Please design the piece that hands a robot joint's torque to the customer's next link: 350 N m peak, with 137 N m of tilt. z is in mm from the joint's mounting face; forward is negative.

Behind it is a ring gear, 109.97 across, with its front face at z -61. Sixteen M5 x 30 screws on a 100 circle, first at 0°, pass through the gear into threads that run from z -47 to -36. An O-ring groove in the gear's face, 85.4 to 89.6 across, needs a flat to seal on. A 3 mm pin enters the gear on a 95 circle at 11.25°.

The link stops at z -73. It has an 80 pilot bore, up to 4 deep, and a cup over a 120 rim, with sixteen radial M4 screws at z -67, first at 11.25°.

A cable tube hangs from this piece: spigot 23.92, flange 46 x 9 with its front at z -70, six M3 threads on a 34 circle. 400 a year.

All the torque passes through the rim, so the metal is there. Each M5 passes 350 / 0.05 / 16 = 438 N by friction. The tilt pulls the worst one with 2 x 137 / 0.05 / 16 = 343 N, little beside its preload of about 6 kN. Each radial M4 takes 350 / 0.06 / 16 = 365 N round the rim, and the tilt adds up to 2 x 137 / 0.06 / 16 = 285 N along the axis. Together that is 463 N, about 18 MPa on a thread 6.5 deep. I chose 7075-T6 for those threads.

The radial holes lie midway between the axial ones, so neither row cuts the other. The M5 heads sink 5.5 into the front face, which keeps them 0.5 below the link, and 6.5 of metal stays under them.

A lip 2 deep, bored 110, centres the piece on the gear. Inside it, an 83 recess takes the tube's flange and leaves the sealing flat whole. The web in the middle is 7 thick. Its edge is the link's pilot, and it carries the tube, held by countersunk screws that stay flush.

It is turned, with gear seat and tube bore in one chucking, then drilled and tapped.

The model, in CadQuery:

```python
"""Output flange."""

from math import dist
import cadquery as cq

OUTPUT_D = 120
PILOT_D = 80
PILOT_Z = -77
OUTPUT_FACE_Z = -73
GEAR_FRONT_Z = -61
SLIP = 0.03  # pilots, off the shaft
SEAM = 0.2
LEAD_IN = 0.3
EDGE = 0.5
PITCH = {2: 0.4, 2.5: 0.45, 3: 0.5, 4: 0.7, 5: 0.8}
CLEARANCE = {2: 2.2, 2.5: 2.9, 3: 3.4, 5: 5.5}
SINK_D = 6.72  # ISO 10642 M3
DOWEL_D = 3
DOWEL_TIGHT, DOWEL_HOLE = 2.98, 3.5  # the hole that keeps the pin
DOWEL_DRILL, DOWEL_DRILL_DEPTH = 2.8, 4.2
OUTPUT_BOLTS = (100, 16, 0)  # size 32 hat unit, M5
OUTPUT_RADIALS = (OUTPUT_D, 16, 11.25)
OUTPUT_DOWEL = (95, 1, 11.25)
TUBE_BOLTS = (34, 6, 0)
GEAR_D = 110
RADIAL_M, RADIAL_THREAD = 4, 6.5
OUTPUT_RADIAL_Z = -67
OUTPUT_LIP, OUTPUT_HEAD_ROOM, OUTPUT_SEAT_Z = 2, 9.5, -67.5
OUTPUT_RECESS_D, OUTPUT_WEB_Z = 83, -70
TUBE_SPIGOT_D = 24
OUTPUT_FLANGE = [
    (PILOT_D - SLIP, PILOT_Z, EDGE),
    (PILOT_D - SLIP, OUTPUT_FACE_Z),
    (OUTPUT_D, OUTPUT_FACE_Z, EDGE),
    (OUTPUT_D, GEAR_FRONT_Z + OUTPUT_LIP, EDGE),
    (GEAR_D, GEAR_FRONT_Z + OUTPUT_LIP, LEAD_IN),
    (GEAR_D, GEAR_FRONT_Z),
    (OUTPUT_RECESS_D, GEAR_FRONT_Z, EDGE),
    (OUTPUT_RECESS_D, OUTPUT_WEB_Z, 4),
    (TUBE_SPIGOT_D, OUTPUT_WEB_Z, EDGE),
    (TUBE_SPIGOT_D, PILOT_Z, LEAD_IN),
]


def on(body, circle, z, facing=1):
    """The places of a hole circle on a face at z that looks rearward (1) or forward (-1)."""
    d, count, first = circle
    plane = cq.Plane(origin=(0, 0, z), xDir=(1, 0, 0), normal=(0, 0, facing))
    return body.copyWorkplane(cq.Workplane(plane)).polarArray(d / 2, facing * first, 360, count)


def half_section(section):
    """The contour of a turned section, with its chamfers worked in."""
    points = []
    for k, (d, z, *edge) in enumerate(section):
        x = d / 2
        if not edge:
            points.append((x, z))
            continue
        for next_d, next_z, *_ in (section[k - 1], section[(k + 1) % len(section)]):
            share = edge[0] / dist((x, z), (next_d / 2, next_z))
            points.append((x + (next_d / 2 - x) * share, z + (next_z - z) * share))
    return points


def tapped_hole(m, thread):
    """A chamfered thread along X, open at the rim; it runs out in its tap drill."""
    core, floor = m - PITCH[m], thread + 3 * PITCH[m]
    return (
        cq.Workplane("XZ")
        .polyline([
            (-floor, 0),
            (-floor, core / 2),
            (-thread, core / 2),
            (-thread, m / 2),
            (-LEAD_IN, m / 2),
            (LEAD_IN, m / 2 + 2 * LEAD_IN),
            (LEAD_IN, 0),
        ])
        .close()
        .revolve(360, (0, 0), (1, 0))
    )


flange = cq.Workplane("XZ").polyline(half_section(OUTPUT_FLANGE)).close().revolve(360, (0, 0), (0, 1))

flange = on(flange, OUTPUT_BOLTS, OUTPUT_FACE_Z, -1).cboreHole(
    CLEARANCE[5], OUTPUT_HEAD_ROOM, OUTPUT_SEAT_Z - OUTPUT_FACE_Z
)
flange = on(flange, TUBE_BOLTS, PILOT_Z, -1).cskHole(CLEARANCE[3], SINK_D, 90)

rim_d, count, first = OUTPUT_RADIALS
radial = tapped_hole(RADIAL_M, RADIAL_THREAD).translate((rim_d / 2, 0, OUTPUT_RADIAL_Z))
for k in range(count):
    flange = flange.cut(radial.rotate((0, 0, 0), (0, 0, 1), first + k * 360 / count))

# A reamed hole that runs out in its pilot drill.
flange = on(flange, OUTPUT_DOWEL, GEAR_FRONT_Z).cskHole(DOWEL_TIGHT, DOWEL_D + 2 * SEAM, 90, DOWEL_HOLE)
flange = on(flange, OUTPUT_DOWEL, GEAR_FRONT_Z).hole(DOWEL_DRILL, DOWEL_DRILL_DEPTH)

result = flange
```
